A cover closes the top of an equipment bay beside a vehicle's lift. Datum: the vehicle's centre, x across and y along; the frame's top is level.

- Inner neighbour: a plate edge at x = 490 mm. Outer neighbour: a cover's edge at x = 680 mm. End neighbours: deck edges at y = ±797 mm.
- It rests on a rail from x = 645 mm outward, with M6 threads at x = 665, y = ±250 and ±760 mm, and on cross walls at y = ±600 mm.
- Lifting eyes with M20 threads pass through at x = 612, y = ±660 mm.
- It must come off sideways, under a platform.
- Load: a leaning hand, 200 N. Nobody stands on it.
- It is seen, beside white covers.
- 48 yearly.

A flat sheet can be lifted off its seat and drawn out sideways under the platform, so I give it no folded edges. Stiffness must then come from thickness.

Between the cross walls the inner edge stands 153 mm off the rail. A 200 N hand there makes 31 N m. Were the sheet clamped all along the rail, about 300 mm of it would share this, at 68 MPa and just under 2 mm of sag. But only the screws hold it down, 500 mm apart and 20 mm behind the rail's edge. A hand opposite one pulls on it with 1.5 kN, and the 50 mm or so of sheet that it grips sees some 400 MPa, while DC01 yields at about 200. With no other support, the sheet can stay bent there.

So I ask the inner neighbour's designer for a support: a 20 x 5 mm flat, 1196 mm long, under that plate's edge between the cross walls, level with the frame's top and standing out 12 mm. It is welded along its back edge, so that no bead lifts the sheet. The bead is interrupted at y = ±230 mm, where screw heads under the plate come within 3 mm of the flat. The sheet's inner edge lies 10 mm onto this flat. The sheet then spans 143 mm, and the hand makes 7 N m midway, or 34 MPa over about 140 mm of sheet. This is enough for a cover, but it is no step. Until the flat is in that plate's drawing, no sheet is made.

The sheet measures 186 x 1590 mm, which leaves 2 mm to each neighbour for paint and scatter. Four 6.6 mm holes take the M6 screws along the rail, and two 22 mm holes pass the lifting eyes' threads.

DC01 has a smooth surface for powder coating. Laser cutting makes outline and holes together. The layout is symmetrical end to end, so one piece serves both sides of the vehicle.

The part in CadQuery (millimetres):

```python
"""Side deck."""

import cadquery as cq

DECK_Z = 600
FRAME_TOP = 597
DECK_X = 678
DECK_GAP = 2
DECK_SCREW_X = 665
SIDE_DECK_SCREW_YS = (-760, -250, 250, 760)
EYE_X, EYE_Y = 612, 660
RING_X = 490
RING_Y = 795
CLEAR = {3: 3.4, 4: 4.5, 5: 5.5, 6: 6.6, 8: 9, 10: 11, 12: 13.5, 20: 22}  # ISO 273 medium

DECK_T = DECK_Z - FRAME_TOP
SIDE_DECK_SCREWS = [(DECK_SCREW_X, y) for y in SIDE_DECK_SCREW_YS]

result = (
    cq.Workplane("XY")
    .moveTo((RING_X + DECK_GAP + DECK_X) / 2, 0)
    .rect(DECK_X - RING_X - DECK_GAP, 2 * RING_Y)
    .pushPoints(SIDE_DECK_SCREWS)
    .circle(CLEAR[6] / 2)
    .pushPoints([(EYE_X, s * EYE_Y) for s in (-1, 1)])
    .circle(CLEAR[20] / 2)
    .extrude(DECK_T)
)
```
